Operators drop a glass microsyringe into a spray nozzle from above, without seeing the needle's tip. This part leads the needle in, seals round it and carries the syringe. Heights are from the nozzle's top face, in mm.

- Nozzle: 14 diameter, with an M8 × 0.75 thread 7.5 deep and a 3 bore below.
- Syringe: barrel 8 diameter, its flat nose 6 across. The nose must stand at height 1.5. The needle is 0.48 diameter and 57 long.
- The plunger presses the barrel down with up to 10 N; none of it may reach the needle.
- Gas below at up to 6 bar must not leak upward.
- The needle buckles at about 3 N and must go in by hand.
- Another piece begins at height 14. Its eye, 8.3 in bore from height 59 to 75, guides the barrel on its way down, so a straight needle's tip is within 1.5 of the axis when it reaches height 1.5.
- Methanol, acetone, chloroform.
- Replaced by hand, without tools. 150 a year.

PTFE resists all three solvents, slides on steel and is soft enough to seal by itself, so one turned piece does everything without an O-ring.

The head is 12 mm in diameter and 6.5 mm high, to be gripped by hand, and its underside seals on the nozzle. A socket of 8.1 mm takes the barrel, with a chamfer to find it. Its floor is at 1.5 mm and carries the nose on a ring from 5 to 6 mm diameter: 10 N / 8.6 mm² = 1.2 MPa.

From there a 60° funnel leads the needle into a 0.45 mm hole, 0.03 mm tight. A long tight hole would grip harder than the needle can push, so the sealing land is only 0.8 mm long, and below it the bore opens to 1.5 mm. I expect about 1.2 N to push the needle in, which has to be tested.

The M8 × 0.75 thread ends 6 mm down, with a relief under the head so that the head seats fully.

The model, in build123d:

```python
"""Needle guide."""

from functools import cache
from math import radians, tan
from build123d import *

DECK_Z = 87
PLATE_T = 2
TIP_GAP = 1.5
NEEDLE_L = 57
BARREL_D = 8
NOZZLE_TOP = 146
FINE_D = 8
TIP_Z = DECK_Z + PLATE_T + TIP_GAP


def turned(profile):
    """Revolves (diameter, z) corners about Z."""
    with BuildSketch(Plane.XZ) as half:
        Polygon(*[(d / 2, z) for d, z in profile], align=None)
    revolve(half.sketch, Axis.Z)


def taper(wide, narrow, angle):
    """The length of a cone of this included angle between two diameters."""
    return (wide - narrow) / 2 / tan(radians(angle / 2))


GUIDE_DEPTH = 6
GUIDE_HEAD_D, GUIDE_HEAD_H, GUIDE_RELIEF_D, GUIDE_RELIEF_L, FUNNEL_D, SEAL_D = 12, 6.5, 6.8, 1.5, 5, 0.45
NOSE_SEAT, NOSE_BORE, NOSE_LEAD_IN = TIP_Z + NEEDLE_L - NOZZLE_TOP, BARREL_D + 0.1, 0.8
GUIDE_TIP = [(FINE_D - 1, -GUIDE_DEPTH), (FINE_D, 0.5 - GUIDE_DEPTH)]
SEAL_L, SEAL_ROOM_D = 0.8, 1.5  # the land that grips the needle, and the free bore below it
SEAL_TOP = NOSE_SEAT - taper(FUNNEL_D, SEAL_D, 60)
SEAL_ROOM_Z = SEAL_TOP - SEAL_L - taper(SEAL_ROOM_D, SEAL_D, 118)


@cache
def make_needle_guide():
    """The barrel's nose stands in its socket, so the needle carries no load; below that it funnels the needle in and seals round it with a short land, which the needle passes without buckling. Screwed home by hand, its head seals on the body."""
    with BuildPart() as guide:
        turned([(SEAL_ROOM_D, -GUIDE_DEPTH), *GUIDE_TIP, (FINE_D, -GUIDE_RELIEF_L), (GUIDE_RELIEF_D, -GUIDE_RELIEF_L), (GUIDE_RELIEF_D, 0), (GUIDE_HEAD_D, 0), (GUIDE_HEAD_D, GUIDE_HEAD_H),
                (NOSE_BORE + 2 * NOSE_LEAD_IN, GUIDE_HEAD_H), (NOSE_BORE, GUIDE_HEAD_H - NOSE_LEAD_IN), (NOSE_BORE, NOSE_SEAT), (FUNNEL_D, NOSE_SEAT), (SEAL_D, SEAL_TOP),
                (SEAL_D, SEAL_TOP - SEAL_L), (SEAL_ROOM_D, SEAL_ROOM_Z)])
    return guide.part


result = make_needle_guide()
```
